Sealed cartridges, 52 mm long and a few grams each, slide off a chute above a machine's deck and must fall through the deck onto a second chute below.

Measure from the vertical axis of the fall and from the underside of the bed plate (z = 0).

- The upper chute is 90 mm wide and comes in diagonally. Its end lies at z = 48, with its corners at (-52, 12) and (12, -52).
- The deck's top is at z = 21, with a 124 mm square opening round the axis.
- The bed plate is 20 mm thick and has a vertical edge at y = -60, with M5 threads at x = -32 and 32, z = 10.
- The lower chute's sides are 120 mm apart inside. They have holes for M4 at x = -35 and 15, z = -57. Its floor passes z = -71 at x = -60 and falls 35° toward +x.
- Cartridges must not catch on anything. 12 a year.

Both corners of the upper chute lie within 53 mm of the axis in x and in y, and the lower chute takes 120 mm between its sides. A stock square tube, 120 mm outside with 2 mm walls, suits both: 116 mm inside is more than twice a cartridge's length. A folded duct would need a seam; the tube only has to be sawn to 100 mm and drilled.

It reaches from z = -69 to z = 31. The top stands 10 mm above the deck, so things lying there are not swept in. The bottom ends 2 mm above the lower chute's floor at its upper side, too little for a cartridge to slip back through.

Two 5.5 mm holes face the bed's threads. The screws go in from inside the tube, so the holes run through the far wall as well and let the key in. Four 4.5 mm holes near the bottom, two in each side, carry the lower chute.

The part in CadQuery (millimetres):

```python
"""Drop duct. Square tube. The key reaches its screws through the holes in the far wall.

Here z = 0 is the tube's lower end, 69 mm below the underside of the bed plate."""

import cadquery as cq

CLEAR = {3: 3.4, 4: 4.5, 5: 5.5, 6: 6.6, 8: 9, 10: 11}  # ISO 273 clearance holes
DECK = 650
SKIN, BED_T = 1, 20
FRAME_TOP = DECK - SKIN - BED_T
DUCT_AT, DUCT_W, DUCT_WALL, DUCT_Z, DUCT_H, DUCT_SCREWS = (1065, 1075), 120, 2, 560, 100, (-32, 32)  # through the deck
OUTLET_SCREWS = [(DUCT_AT[0] + x, DUCT_Z + 12) for x in (-35, 15)]


def slab(length, width, radius, zs):
    """A rectangle with round corners, from one height to another."""
    return (
        cq.Workplane("XY", origin=(0, 0, zs[0]))
        .rect(length, width)
        .extrude(zs[1] - zs[0])
        .edges("|Z")
        .fillet(radius)
    )


def holes(part, d, depth, points):
    """Holes that enter at points, on a face that looks along Y."""
    return (
        part.copyWorkplane(cq.Workplane("XZ", origin=(0, DUCT_W / 2, 0)))
        .pushPoints(points)
        .circle(d / 2)
        .cutBlind(depth)
    )


part = slab(DUCT_W, DUCT_W, DUCT_WALL + 1, (0, DUCT_H))
part = part.cut(slab(DUCT_W - 2 * DUCT_WALL, DUCT_W - 2 * DUCT_WALL, 1, (0, DUCT_H)))
part = holes(part, CLEAR[5], DUCT_W, [(x, FRAME_TOP + BED_T / 2 - DUCT_Z) for x in DUCT_SCREWS])
part = holes(part, CLEAR[4], DUCT_W, [(x - DUCT_AT[0], z - DUCT_Z) for x, z in OUTLET_SCREWS])

result = part
```
